- Needed: one side of a clamp that joins a horizontal brace to a landing leg of a farm aircraft.
- Datum: the point where the two tube axes meet. Both lie in the plane z = 0.
- Leg: 28 mm outside, along y, running past on both sides.
- Brace: 16 mm outside, leaving at 21.4° from x toward +y. Its end is 20 mm from the datum.
- An opposing shell closes the other side of z = 0. It has pilot holes for 3.5 mm thread-forming screws at (−21, 0), (24.5, 24.5) and (24, −6).
- The brace may pull or push with about 160 N in a hard landing.
- The clamp must not need holes in either tube.
- Mud, water and fertiliser.
- 80,000 a year.

With no holes allowed, the joint has to grip by friction. The shell therefore stops 0.25 mm short of the middle plane, so that the screws squeeze the tubes before the two shells can touch.

I mould it in PA6-GF30, which is stiff enough to hold a clamp load and doesn't corrode. The leg's half-sleeve is 40 mm long. The brace's runs out to 52 mm from the datum, so it grips 32 mm of tube. Both have walls of 2.8 mm.

A flange about 3 mm thick joins the sleeves and spreads the load of the three screws. They stand in 8.4 mm bosses that rise to z = 8, one behind the leg and one on each side of the brace. The holes are 3.8 mm, clear of the 3.5 mm thread, so that only the opposing shell is threaded.

The outside walls have 1° of draft away from the middle plane, and the part leaves a two-plate mould without slides.

CAD program (FreeCAD, mm):

```python
"""Tee half. The leg lies along y. The threaded half is the other one's mirror image."""

import math
import FreeCAD as App
import Part
from FreeCAD import Vector

X, Y, Z = Vector(1, 0, 0), Vector(0, 1, 0), Vector(0, 0, 1)
DRAFT = 1
PILOT = 2.8  # for the 3.5 thread-forming screws
BEAM_X = 188
LEG_Y = 217
LEG_D = 28
LEG_KNEE = 495
SKID_X = 262
SKID_Y = 393
FOOT_D = 44
BRACE_D = 16
BRACE_Z = 232


def tan(angle):
    return math.tan(math.radians(angle))


def polar(radius, angle):
    return radius * math.cos(math.radians(angle)), radius * math.sin(math.radians(angle))


def outline(points, z):
    """A wire through corners (x, y) or (x, y, radius), anticlockwise."""
    corners = []
    for before, point, after in zip(points[-1:] + points[:-1], points, points[1:] + points[:1]):
        at = Vector(point[0], point[1], z)
        if len(point) < 3:
            corners.append([at])
            continue
        a = (Vector(before[0], before[1], z) - at).normalize()
        b = (Vector(after[0], after[1], z) - at).normalize()
        half = a.getAngle(b) / 2
        reach = point[2] / math.tan(half)
        middle = at + (a + b).normalize() * (point[2] * (1 / math.sin(half) - 1))
        corners.append([at + a * reach, middle, at + b * reach])
    edges = []
    for corner, after in zip(corners, corners[1:] + corners[:1]):
        if len(corner) > 1:
            edges.append(Part.Arc(*corner).toShape())
        edges.append(Part.LineSegment(corner[-1], after[0]).toShape())
    return Part.Wire(edges)


def grown(points, by):
    """The same corners, moved outward."""
    moved = []
    for before, point, after in zip(points[-1:] + points[:-1], points, points[1:] + points[:1]):
        at = Vector(point[0], point[1], 0)
        a = (at - Vector(before[0], before[1], 0)).normalize()
        b = (Vector(after[0], after[1], 0) - at).normalize()
        to = at + (a + b).cross(Z) * (by / (1 + a.dot(b)))
        moved.append((to.x, to.y, *[radius + by for radius in point[2:]]))
    return moved


def prism(points, z0, z1, draft):
    """An outline at z0, which narrows by its draft toward z1."""
    top = grown(points, -(z1 - z0) * tan(draft))
    return Part.makeLoft([outline(points, z0), outline(top, z1)], True, True)


LEG_PATH = [(BEAM_X, LEG_Y, LEG_KNEE), (SKID_X, SKID_Y, FOOT_D / 2)]
LEG_WAY = (Vector(*LEG_PATH[0]) - Vector(*LEG_PATH[1])).normalize()
BRACE_END = Vector(*LEG_PATH[0]) - LEG_WAY * ((LEG_KNEE - BRACE_Z) / LEG_WAY.z)
BRACE_WAY = (BRACE_END - Z * BRACE_Z).normalize()
CLAMP_GAP, TEE_T = 0.25, 8
TEE_ANGLE = 90 - math.degrees(LEG_WAY.getAngle(BRACE_WAY * -1))
TEE_SCREWS = [(-21, 0), (24.5, 24.5), (24, -6)]


def half_sleeve(angle, d, start, end):
    """Half a sleeve that lies on the parting face."""
    y = (d - 0.2) / 2
    block = prism([(start, -y), (end, -y), (end, y), (start, y)], CLAMP_GAP, d, DRAFT)
    sleeve = Part.makeCylinder(d / 2, end - start + 2, Vector(start - 1, 0, 0), X)
    return sleeve.common(block).rotated(Vector(0, 0, 0), Z, angle)


def tee_seats():
    return [
        Part.makeCylinder(LEG_D / 2, 80, Vector(0, -40, 0), Y),
        Part.makeCylinder(BRACE_D / 2, 60, Vector(0, 0, 0), Vector(*polar(1, TEE_ANGLE), 0)),
    ]


threaded = False

half = half_sleeve(90, LEG_D + 5.6, -17, 23)
plate = prism([(-26, -12, 5), (29, -12, 5), (45, 10, 3), (28, 31, 5), (15, 22), (-26, 12, 5)], CLAMP_GAP, 3.2, DRAFT)
height = TEE_T - CLAMP_GAP
bosses = [Part.makeCone(4.2, 4.2 - height * tan(DRAFT), height, Vector(x, y, CLAMP_GAP)) for x, y in TEE_SCREWS]
half = half.multiFuse([half_sleeve(TEE_ANGLE, BRACE_D + 5.6, 5, 52), plate, *bosses]).removeSplitter()

screw_d = PILOT if threaded else 3.8
holes = [Part.makeCylinder(screw_d / 2, TEE_T, Vector(x, y, 0)) for x, y in TEE_SCREWS]
for tool in tee_seats() + holes:
    half = half.cut(tool)
half = half.removeSplitter()
if threaded:
    half = half.mirror(Vector(0, 0, 0), Z)

result = half
Part.show(result)
```
